- A member of an open forearm frame, and a rail for two sliding motor carriers.
- Datum: the elbow's axis at mid-width; sizes run forward, up and to the left.
- Rear: a reamed 8 mm socket, 12 mm deep, with a set screw. Its mouth is at 65.4, 5.5, 4 mm. Going forward its axis rises 5.4 degrees and drifts 1.5 degrees left.
- Front: the end face is at 202.4, 15.0, 7 mm. An M6 stud reaches 8.5 mm into it, on an axis that falls 5 degrees going forward.
- Two forks with 10.4 mm gaps slide along it between 95 and 165 mm forward. It must be straight there.
- Load: up to half of the elbow's 8.6 N m peak, as bending at the rear.
- In view, in a dry room.
- Five a year.

The two end axes meet at an angle of 10.5 degrees, about 183 mm ahead of the elbow. One bend there joins them and leaves the forks' whole stretch straight.

The rear socket sets the outside at 8 mm. Stainless tube with a 1.5 mm wall has a 5 mm bore, which is the tapping size for M6, so the front end is tapped 12 mm deep without a plug.

Half of 8.6 N m is 4,300 N mm. The tube's section modulus is 42.6 mm³, so it carries about 100 MPa at the socket.

A 30 mm bend radius stretches the outer skin by 4 / 30 = 13 %. The bend takes under 3 mm of each leg, so the 19 mm front leg still has a straight length for the thread. At the rear 11.5 mm enters the socket, which leaves 0.5 mm to its floor.

CAD program (FreeCAD, mm):

```python
"""Spine. The solid's origin is the middle of its front end face; x runs forward, y up and z to the right."""

import math
import FreeCAD as App
import Part
from FreeCAD import Vector

BOSS = (213, 4)  # wrist boss, ahead of and above the elbow's axis
WRIST_TILT = 5
ROD_TAP = {4: 10, 6: 12}
SPINE_D = 8
SPINE_WALL = 1.5
SPINE_MOUTH = Vector(65.4, 5.5, -4)
LEVER_SOCKET = 12
FRAME_BEND = 30
BOSS_Y = 6
BOSS_Z = -2.5
SPINE_AT, SPINE_GAP, SPINE_LEG = (7, 16), 14, 19

Y = Vector(0, 1, 0)
Z = Vector(0, 0, 1)
WRIST_ON_FORE = (
    App.Placement(Vector(*BOSS, 0), App.Rotation(Z, -WRIST_TILT) * App.Rotation(Y, 90))
    * App.Placement(Vector(0, -BOSS_Y, -BOSS_Z), App.Rotation())
)
SPINE_KNEE = WRIST_ON_FORE.multVec(Vector(*SPINE_AT, -SPINE_GAP - SPINE_LEG))
SPINE_WAY = (SPINE_KNEE - SPINE_MOUTH).normalize()
SPINE_PATH = [
    WRIST_ON_FORE.multVec(Vector(*SPINE_AT, -SPINE_GAP)),
    SPINE_KNEE,
    SPINE_MOUTH - SPINE_WAY * (LEVER_SOCKET - 0.5),
]


def bent_rod(path, radius, d, wall, tap):
    """A tube along a centre line, tapped at its start, which is the origin."""
    start, knee, end = [p - path[0] for p in path]
    back = (start - knee).normalize()
    ahead = (end - knee).normalize()
    half = back.getAngle(ahead) / 2
    bend_start = knee + back * (radius / math.tan(half))
    bend_end = knee + ahead * (radius / math.tan(half))
    bend_middle = knee + (back + ahead).normalize() * (radius / math.sin(half) - radius)
    centre = Part.Wire([
        Part.LineSegment(start, bend_start).toShape(),
        Part.Arc(bend_start, bend_middle, bend_end).toShape(),
        Part.LineSegment(bend_end, end).toShape(),
    ])

    outside = Part.Wire([Part.makeCircle(d / 2, start, knee)])
    inside = Part.Wire([Part.makeCircle(d / 2 - wall, start, knee)])
    rod = centre.makePipeShell([outside], True, False)
    rod = rod.cut(centre.makePipeShell([inside], True, False))
    return rod.cut(Part.makeCylinder(tap / 2, ROD_TAP[tap], start, knee))


result = bent_rod(SPINE_PATH, FRAME_BEND, SPINE_D, SPINE_WALL, 6)
Part.show(result)
```
